- One of four points by which a crane lifts a 2.5 t workshop cart.
- Load: 12.5 kN straight up, since two diagonal points may carry everything. The slings hang from a spreader.
- Datum: the outer face of the girder's web, and the deck's underside.
- The sling hook's centre lies 89 mm out from the web and 90 mm below the deck's underside. The hook's nose is 40 mm thick.
- A 6 mm skirt stands 43 to 49 mm out from the web. It may be slotted, but carries no lifting load.
- Inside the skirt there is room down to 400 mm below the deck. Outside, stay within 100 mm of the skirt.
- Needed: 400 a year.

The skirt can't carry the lift, so the eye must reach through it to the web and the deck. One flat plate does this: S355, 20 mm thick, laser cut, in one piece from the hook to the web.

Behind the skirt it widens to a root 43 mm wide and 240 mm high, welded to the web and to the deck's underside. The long root spreads the moment of 12.5 kN x 89 mm along the web. Its upper corner at the web is cut off by 12 mm at 45 degrees, because the long weld between web and deck runs through there: a square corner would sit on it and hold the plate off both faces.

Through the skirt runs an arm 100 mm high. There the bending is 12.5 kN x 46 mm, which gives 17 MPa. The end is a 50 mm radius about a 46 mm hole, so the hook's 40 mm nose enters easily and 27 mm of steel remains all round. Shear above the hole is about 12 MPa. The eye ends 90 mm outside the skirt.

CAD program (CadQuery, mm):

```python
"""Lifting eye. The origin is on the web's outer face, level with the hole's centre, 90 mm below the deck's underside; x runs outward and y up."""

import cadquery as cq

RAIL_X = 870  # from the cart's centre line to the middle of the rail under its wheels
WIDTH = 2000
TOP = 660
DECK_T = 20
SKIN_T = 6
UNDER = TOP - DECK_T
INNER_X = WIDTH / 2 - SKIN_T
EYE_Z = 550
EYE_OUT = 40
EYE_R = 50
EYE_HOLE = 46
EYE_T = 20
EYE_SNIPE = 12  # clears the long weld between web and deck
PLATE_T = 12
WEB_OFFSET = 75  # from the rail's middle to the middle of the girder's web
GIRDER_OUT = RAIL_X + WEB_OFFSET + PLATE_T / 2

root, hole = INNER_X - GIRDER_OUT, WIDTH / 2 + EYE_OUT - GIRDER_OUT
top = UNDER - EYE_Z
eye = (
    cq.Workplane("XY")
    .moveTo(0, top - 240)
    .lineTo(root, top - 240)
    .lineTo(root, -EYE_R)
    .lineTo(hole, -EYE_R)
    .threePointArc((hole + EYE_R, 0), (hole, EYE_R))
    .lineTo(root, EYE_R)
    .lineTo(root, top)
    .lineTo(EYE_SNIPE, top)
    .lineTo(0, top - EYE_SNIPE)
    .close()
    .moveTo(hole, 0)
    .circle(EYE_HOLE / 2)
    .extrude(EYE_T)
)

result = eye
```
